- Closes the inner end of a robot's connector box and carries the box on the robot's cast foot.
- Measured from the middle of the foot's cable opening, 180 wide × 110 high.
- Foot: six M8 threads at x = -104, 0 and 104, y = ±66, with a rubber gasket between.
- Box walls: folded 4 mm 5052 sheet, 280 × 190 outside, to be welded on all round and air-tight.
- Inside, a cable transit of 150 × 100 mm is screwed over the passage with four M6 at (±66, ±41). Its cables need a passage of 110 × 78.
- Clean air inside at up to 250 mbar, open air behind the passage.
- 60 a year.

This plate is flange, weld base and screw plate in one. It is laser-cut from 8 mm 5052-H32, the same alloy as the walls, so it welds to them readily. Eight millimetres also gives the transit's M6 screws enough thread without nuts behind.

The outline is 288 × 198 mm. It stands 4 mm beyond the walls all round, which makes a ledge for an outside fillet weld.

The window is 110 × 78 mm, smaller than the foot's opening. The plate therefore reaches in past the opening's edge, and the four M6 holes have metal there. They are tapped right through, and the screw ends come out in the opening's free space. The box's air would leak out along these threads, so the M6 screws must be set with sealing threadlocker.

Six 9 mm holes take the M8 screws. The heads of the middle ones stay 9.5 mm clear of the transit's edge.

CAD program (FreeCAD, mm):

```python
"""Base box floor."""

import FreeCAD as App
import Part
from FreeCAD import Vector

CLEAR = {4: 4.5, 5: 5.5, 6: 6.6, 8: 9, 10: 11, 12: 13.5, 16: 17.5, 20: 22}
JACKET, FLOOR = 4, 8
BEND_R, LAND = 5, 4
BASE_BOX = (140, 95)  # half its length and width
BOX_SPOTS = [(u, v) for u in (-104, 0, 104) for v in (-66, 66)]
ENTRY_WINDOW = (110, 78)
ENTRY_SPOTS = [(u, v) for u in (-66, 66) for v in (-41, 41)]
ENTRY_THREAD = 6


def centred(long, wide, radius):
    """A block as thick as the floor, with rounded upright edges."""
    block = Part.makeBox(long, wide, FLOOR, Vector(-long / 2, -wide / 2, 0))
    return block.makeFillet(radius, [e for e in block.Edges if e.BoundBox.ZLength > FLOOR / 2])


def drill(places, d):
    """Tools for a set of through holes."""
    return [Part.makeCylinder(d / 2, FLOOR + 2, Vector(u, v, -1)) for u, v in places]


plate = centred(2 * (BASE_BOX[0] + LAND), 2 * (BASE_BOX[1] + LAND), BEND_R + JACKET + LAND)
window = centred(*ENTRY_WINDOW, 15)

result = plate.cut([window] + drill(BOX_SPOTS, CLEAR[8]) + drill(ENTRY_SPOTS, ENTRY_THREAD))
Part.show(result)
```
